Two joints of a robot arm have a cast lug that runs against a steel plate if the control fails. Each lug needs a soft cover that takes the first of the blow and keeps metal off metal in slow contact. 120 a year.

- The lug is round and stands 20 high. It tapers from 45.5 at its root to 44 at its tip.
- The cover must stay on by itself, in any position of the arm. Nothing can be screwed into the lug.
- The plate's edge, 10 or 12 thick, meets the cover's side from either direction.
- At one of the joints a gearbox flange turns past the lug, 1 beyond its tip. The flange's rim comes to 28 from the lug's axis.
- First contact: 30 to 33 from the lug's axis.
- Worst force: 27 kN. The lug itself may take it once the cover is squeezed.
- Gear grease may reach it.

A plain ring serves both directions of travel and can't be fitted the wrong way round. Its bore is 44, the lug's size at the tip. It starts easily there and is stretched by 1.5 mm at the root, where it grips.

The outside is 64, so contact begins at 32 from the axis with 10 mm of rubber in front of the metal. That won't carry 27 kN, and needn't: it softens the start of the blow, then the lug takes over. A ring that has been through a full-speed stop should be replaced.

It is 20 thick, the lug's full height, so the plate's edge meets rubber wherever it lands. It can't be thicker: the gearbox flange overlaps the ring by 4 mm and clears it by only 1. Rubber sheet of this thickness can run a millimetre over, so measure it and use none above 20.5.

NBR resists the grease. The ring is cut from 20 mm sheet, which avoids a mould for a part with no shape in its third direction.

The model, in build123d:

```python
"""Stop ring."""

from functools import cache
from build123d import *

STOP_LUG, STOP_RING = 44, (64, 20)  # a cast lug at each end of the lower arm, and the rubber ring on it


def outline(*corners):
    """A flat face through corners (x, y), or (x, y, radius) where one is rounded."""
    face = Face(Wire.make_polygon([c[:2] for c in corners]))
    for x, y, radius in (c for c in corners if len(c) == 3):
        face = face.fillet_2d(radius, [face.vertices().sort_by_distance((x, y, 0))[0]])
    return face if face.normal_at().Z > 0 else -face


def turned(*corners, at=Location(), mode=Mode.ADD):
    """Revolves corners (radius, z) about the z of a place."""
    revolve(at * (Plane.XZ * outline(*corners)), Axis(at), mode=mode)


def ring(inner, outer, zs, mode=Mode.ADD):
    turned((inner / 2, zs[0]), (outer / 2, zs[0]), (outer / 2, zs[1]), (inner / 2, zs[1]), mode=mode)


@cache
def make_stop_ring():
    """Stretched over its lug."""
    with BuildPart() as buffer:
        ring(STOP_LUG, STOP_RING[0], (0, STOP_RING[1]))
    return buffer.part


result = make_stop_ring()
```
